Upright guide for one side of a lift carriage; 600 a year. Heights are from the hall floor, depths from the carriage's side plate.

Two rollers, 47 in diameter and 24 wide, start 0.8 from the side plate. Their centres travel from 140 to 440 and from 460 to 760. Each can press 800 N sideways, either way. Plastic pads of 30 diameter, in line with the rollers, slide on the guide's floor, which must lie 32 from the side plate. The carriage can rock toward the guide, by up to 3 mm at its top and 1.5 mm at the rollers, so stay clear of its side plate.

The guide stands on a base plate at 8; a cable rail hangs above at 836. Behind it, 40 from the side plate, is a sheet rib with M10 bolt holes at 50 and 800. The bolts go in from behind the rib, and nobody can hold a nut on the carriage's side. Shims, nominally 3, fill the gap.

Rollers pushed both ways need two faces, so this is a U: 5 mm S235, laser cut, two bends. Shims and floor leave exactly 5 mm for the web. Inside it is 48 wide, 0.5 mm either side of a roller.

The legs are 31 overall and end 6 mm short of the side plate, which leaves room for rocking yet covers about 18 mm of the roller's tread. The inside bend radius is 5; the roller stops 2 mm before it.

Between bolts 750 apart, 800 N at mid-span gives 150 N m. On a section modulus of about 8200 mm³ that is 18 MPa, so two fixings are enough.

Since nobody can hold a nut, weld nuts sit on the channel's floor, centred in drilled 12.5 mm holes. At 50 and 800 they lie beyond the rollers' travel. The channel is 807 long, from 8 to 815. It is zinc plated, as rollers would break up powder.

CAD program (build123d, mm):

```python
"""Guide channel. A channel that opens toward -x, with its floor at x = 0."""

from build123d import *

GUIDE_T = 5
PLATE_T = 8
ROLLER_D = 47
ROLLER_PLAY = 0.5
GUIDE_IN, GUIDE_LEG, GUIDE_Z, GUIDE_BOLT_Z = ROLLER_D + 2 * ROLLER_PLAY, 31, (PLATE_T, 815), (50, 800)  # the legs stay clear of the side plates when the carriage rocks onto its pads
WELD_NUT_HOLE = 12.5


def section(path, t):
    """The cross-section of a sheet that is bent along path. The metal lies to the left of the path."""
    points = [Vector(p) for p in path]
    lefts = [(b - a).normalized().rotate(Axis.Z, 90) for a, b in zip(points, points[1:])]
    turns = list(zip([lefts[0], *lefts], [*lefts, lefts[-1]]))
    others = [p + (a + b) * (t / (1 + a.dot(b))) for p, (a, b) in zip(points, turns)]
    with BuildSketch() as sketch:
        Polygon(*points, *reversed(others), align=None)
        for p, q, (a, b) in list(zip(points, others, turns))[1:-1]:
            outside, inside = (p, q) if a.cross(b).Z > 0 else (q, p)
            fillet(sketch.vertices().sort_by_distance(inside)[0], t)
            fillet(sketch.vertices().sort_by_distance(outside)[0], 2 * t)
    return sketch.sketch


def cut_holes(plane, places, size, depth):
    """Cuts round holes of that diameter, or round-ended slots of that (width, height), square through the sheet at plane."""
    with BuildSketch(plane) as sketch:
        with Locations(*places):
            if isinstance(size, tuple):
                SlotOverall(max(size), min(size), rotation=90 * (size[1] > size[0]))
            else:
                Circle(size / 2)
    extrude(sketch.sketch, amount=depth, both=True, mode=Mode.SUBTRACT)


half, leg = GUIDE_IN / 2 + GUIDE_T, GUIDE_T - GUIDE_LEG
with BuildPart() as guide:
    extrude(Plane.XY.offset(GUIDE_Z[0]) * section([(leg, -half), (GUIDE_T, -half), (GUIDE_T, half), (leg, half)], GUIDE_T), amount=GUIDE_Z[1] - GUIDE_Z[0])
    cut_holes(Plane.YZ, [(0, z) for z in GUIDE_BOLT_Z], WELD_NUT_HOLE, 2 * GUIDE_T)

result = guide.part
```
